The rear half of a robot's head closes over its mast and meets the front half in the crosswise plane through the neck's axis. Heights are from the neck's top. The neck is 84 mm across and enters 12 mm into the head. The head is 244 mm wide at its widest, 114 mm up, and its crown is about 210 mm up. Two M4 standoffs from the mast end 100 mm behind the neck's axis, 98 and 128 mm up. Round ear caps of 76 mm cover the seam on both sides, centred 7 mm behind it and 114 mm up, and a 3 mm speaker lead must reach into each. A crest 112 mm wide covers the crown as far as about 90 mm back. A rib 12 mm thick is bonded inside this half along the seam on each side, from 26 to 176 mm up; half its thickness stands out, and the front half slides over it, so that the halves lie flush at the temples. This half must come off from behind with a hand tool.

Smooth, light and only 100 a year: I vacuum form this shell from 4 mm ABS sheet, which leaves a 2.5 mm wall, and paint the outside. The skin leans in by 3 degrees at the seam so that it leaves the tool straight backwards.

A round skull would touch a standoff on one point only. I therefore flatten it 102.5 mm behind the neck's axis, so its inside lies flat on both standoffs. Two 4.5 mm holes there take the screws from behind.

A 9 mm hole on each side lets the speaker leads out. Both are 12 mm behind the seam, so they lie wholly in this half, 1.5 mm clear of the ribs, and still under the ear caps. The caps and the crest must come off before this half, and the leads must be unplugged from the speakers and drawn in through their holes. At the crown an opening 96 mm wide is routed out, and the crest overlaps it by 8 mm on each side. The lower edge surrounds the neck with a small gap, so the neck carries none of the head.

The part in CadQuery (millimetres):

```python
"""Head back. z is the height over the floor, with the neck's top at z = 1284; the neck's axis is x = y = 0, and +y points backwards."""

import math
import cadquery as cq

CLEAR = {3: 3.4, 3.5: 3.9, 4: 4.5, 5: 5.5, 6: 6.6, 8: 9}  # clearance holes
SEAM = 0.18
HEAD = [
    (1255, 36, 36, 36, 2, 2), (1272, 47, 47, 47, 2, 2), (1290, 63, 65, 61, 2.2, 2), (1316, 87, 85, 79, 2.8, 2), (1350, 109, 97, 97, 3, 2.2),
    (1398, 122, 99, 107, 3, 2.5), (1434, 116, 90, 104, 2.8, 2.7), (1462, 98, 70, 90, 2.4, 2.7), (1481, 70, 46, 64, 2.1, 2.4),
    (1490, 44, 28, 40, 2, 2.1), (1494, 14, 10, 13, 2, 2),
]
DRAFT, DRAFT_FADE = 3, 50  # of the half shells at their seam, and the depth over which it runs into the skin
THIN_WALL = 2.5
OVERRUN = 24  # a skin runs this far past its trim line, or to the end of its rows
CHIN_Z, CROWN_Z = 1272, 1490  # trim lines
CROWN_NOTCH, CROWN_NOTCH_Z, CROWN_NOTCH_R, EAR_WAY_Y = 96, 1476, 11, 12
EAR_X = 133
EAR_Z = 1398
HEAD_BOLTS_Z = (1382, 1412)
HEAD_STANDOFF = 70
CABLE_WAY = 9
MAST = 40
MAST_Y = 10
MAST_BACK = MAST_Y + MAST / 2
SKULL_Y = MAST_BACK + HEAD_STANDOFF + THIN_WALL


def flow(rows):
    """The row at any distance along a list of rows, on curves that never overshoot the given ones, and the distance of any height."""
    steps = [math.hypot(b[0] - a[0], max(abs(v - u) for u, v in zip(a[1:4], b[1:4]))) for a, b in zip(rows, rows[1:])]
    starts = [sum(steps[:k]) for k in range(len(rows))]
    rates = [[(v - u) / h for u, v in zip(a, b)] for a, b, h in zip(rows, rows[1:], steps)]
    slopes = [rates[0], *([2 * p * q / (p + q) if p * q > 0 else 0 for p, q in zip(a, b)] for a, b in zip(rates, rates[1:])), rates[-1]]

    def row_at(s):
        k = min(max(sum(start <= s for start in starts) - 1, 0), len(steps) - 1)
        t, h = (s - starts[k]) / steps[k], steps[k]
        return [(1 + 2 * t) * (1 - t) ** 2 * a + t * (1 - t) ** 2 * h * p + t * t * (3 - 2 * t) * b + t * t * (t - 1) * h * q
                for a, b, p, q in zip(rows[k], rows[k + 1], slopes[k], slopes[k + 1])]

    def distance(z):
        end = int(starts[-1])
        return next((s for s in range(end) if row_at(s)[0] > z), end)
    return row_at, distance


def skin_point(row, turn):
    """A point of a row's outline, on the back shell's skin."""
    z, half_width, _, back, _, full_back = row
    c, s = math.cos(turn), math.sin(turn)
    r = (abs(c) ** full_back + abs(s) ** full_back) ** (-1 / full_back)
    y = back * r * s
    lean = math.tan(math.radians(DRAFT)) * y * math.exp(-(y / DRAFT_FADE) ** 2)
    return cq.Vector((half_width - lean) * r * c, y, z)


def wall_point(row_at, s, turn, wall):
    """The point that lies one wall's thickness under the skin."""
    across = skin_point(row_at(s), turn + 0.01) - skin_point(row_at(s), turn - 0.01)
    up = skin_point(row_at(s + 4), turn) - skin_point(row_at(s - 4), turn)
    return skin_point(row_at(s), turn) - across.cross(up).normalized() * wall


def skin(rows, z0, z1, wall=0.0, step=14, around=32):
    """A smooth solid through the rows, from under z0 to over z1. With wall: the room inside."""
    row_at, distance = flow(rows)
    start, end = distance(z0 - OVERRUN), distance(z1 + OVERRUN)
    count, sections = round((end - start) / step), []
    turns = [2 * math.pi * k / around - math.pi / 2 for k in range(around)]
    for i in range(count + 1):
        points = [wall_point(row_at, start + (end - start) * i / count, turn, wall) for turn in turns]
        if i in (0, count):
            level = sum(q.z for q in points) / around
            points = [cq.Vector(p.x, p.y, level) for p in points]
        edge = cq.Edge.makeSpline(points, periodic=True, parameters=list(range(around + 1)))
        sections.append(cq.Wire.assembleEdges([edge]))
    return cq.Solid.makeLoft(sections)


def slab(z0, z1, y, depth=400):
    """All between two heights, from y backwards."""
    return cq.Workplane("XY", origin=(0, y, z0)).box(2 * depth, depth, z1 - z0, centered=(True, False, False))


def head_body(wall):
    body = cq.Workplane(obj=skin(HEAD, CHIN_Z, CROWN_Z, wall, step=11))
    return body.cut(slab(0, 2 * CROWN_Z, SKULL_Y - wall, depth=200))


def crown_notch():
    """The opening under the crest."""
    return (
        cq.Workplane("XY", origin=(0, 0, CROWN_NOTCH_Z))
        .box(CROWN_NOTCH, 200, CROWN_NOTCH, centered=(True, False, False))
        .edges("|Y").fillet(CROWN_NOTCH_R)
    )


# the speakers' leads
ear_way = cq.Workplane("YZ", origin=(0, EAR_WAY_Y, EAR_Z)).circle(CABLE_WAY / 2).extrude(EAR_X, both=True)

bolt_holes = (
    cq.Workplane("XZ", origin=(0, SKULL_Y, 0))
    .pushPoints([(0, z) for z in HEAD_BOLTS_Z])
    .circle(CLEAR[4] / 2)
    .extrude(2 * THIN_WALL, both=True)
)

shell = (
    head_body(0)
    .cut(head_body(THIN_WALL))
    .intersect(slab(CHIN_Z, CROWN_Z, SEAM / 2))  # up to the gap at its seam
    .cut(crown_notch())
    .cut(ear_way)
    .cut(bolt_holes)
)

result = shell
```
